Keep an encoder's housing from turning, while it follows the motor shaft that it rides on.

The housing's front face is the datum, with the motor's axis as centre and plus to the rear. It has four M2.5 threads at x ±16, y ±7, and a bearing bore of 24 mm that must stay open. Two fixed posts beside it end at +8 mm, facing rearward. Each has two M3 threads at x ±33.5, y -6 and +4.

The shaft moves along its axis by about 0.1 mm as it warms and by some 0.2 mm when its thrust reverses, and wobbles by some hundredths. The two small bearings drag with about 0.01 N m. That drag may turn the housing by less than one count, 48 microradians. Nothing may slide or wear. The encoder should go on one way only. Build 12,000 a year.

The housing needs one stiff direction, about the axis, and no sliding parts. That calls for a leaf spring: 0.25 mm strip of hard stainless 301, blanked in a compound die and cranked on a multi-slide.

A 38 mm ring with a 25 mm bore lies under the housing. Two wings, 20 mm wide, rise on legs at 28.5 mm from the axis and step out onto the posts. When the housing tries to turn, the legs are loaded along their width, where they are stiff. When the shaft moves along its axis or across the legs, the thin sheet bends. Along the legs' width it gives little, so the shaft must run true.

Drag of 0.01 N m within 48 microradians needs 210 N m/rad. I estimate at least 840, still to be tested.

The bends have a 1 mm inside radius, four times the thickness, so that hard strip doesn't crack. The outer holes are off centre like the posts' threads, so it fits the posts one way only. The housing's four screws would take it turned by half a turn, so a jig has to set that.

The part in CadQuery (millimetres):

```python
"""Spring mount. A ring under the encoder's housing, with two cranked wings: stiff about the axis, soft along it and across the legs (X), but not along their width (Y).

Z points to the rear. Z = 0 is the ring's front face, 0.25 in front of the housing's front face.
housing_at and stand_at are distances behind the motor's flange face.
"""

import cadquery as cq

clearance_d = {2: 2.2, 2.5: 2.7, 3: 3.4, 4: 4.5, 5: 5.5, 8: 9}
stand_at = 131
stand_x = 33.5
stand_screws = (-6, 4)
housing_at = 123
wing_t, wing_w, wing_bend_r, wing_leg_x, wing_span, wing_ring_d, wing_bore = 0.25, 20, 1, 28.5, 74, 38, 25
wing_places = [(x, y) for x in (-16, 16) for y in (-7, 7)]

stand_places = [(side * stand_x, y) for side in (-1, 1) for y in stand_screws]
wing_rise = stand_at - housing_at + wing_t
outer_r = wing_bend_r + wing_t

half = (
    cq.Workplane("XZ")
    .moveTo(0, 0)
    .lineTo(wing_leg_x - outer_r, 0)
    .tangentArcPoint((outer_r, outer_r))
    .lineTo(wing_leg_x, wing_rise - wing_bend_r)
    .tangentArcPoint((wing_bend_r, wing_bend_r))
    .lineTo(wing_span / 2, wing_rise)
    .lineTo(wing_span / 2, wing_rise + wing_t)
    .lineTo(wing_leg_x + wing_bend_r, wing_rise + wing_t)
    .tangentArcPoint((-outer_r, -outer_r))
    .lineTo(wing_leg_x - wing_t, outer_r)
    .tangentArcPoint((-wing_bend_r, -wing_bend_r))
    .lineTo(0, wing_t)
    .close()
    .extrude(wing_w / 2, both=True)
    .edges("|Z and >X")
    .fillet(2 * wing_bend_r)
)
ring = cq.Workplane("XY").circle(wing_ring_d / 2).extrude(wing_t)

result = (
    half.mirror("YZ", union=True)
    .union(ring)
    .copyWorkplane(cq.Workplane("XY", origin=(0, 0, wing_rise + wing_t)))
    .pushPoints([(0, 0)])
    .hole(wing_bore)
    .pushPoints(wing_places)
    .hole(clearance_d[2.5])
    .pushPoints(stand_places)
    .hole(clearance_d[3])
)
```
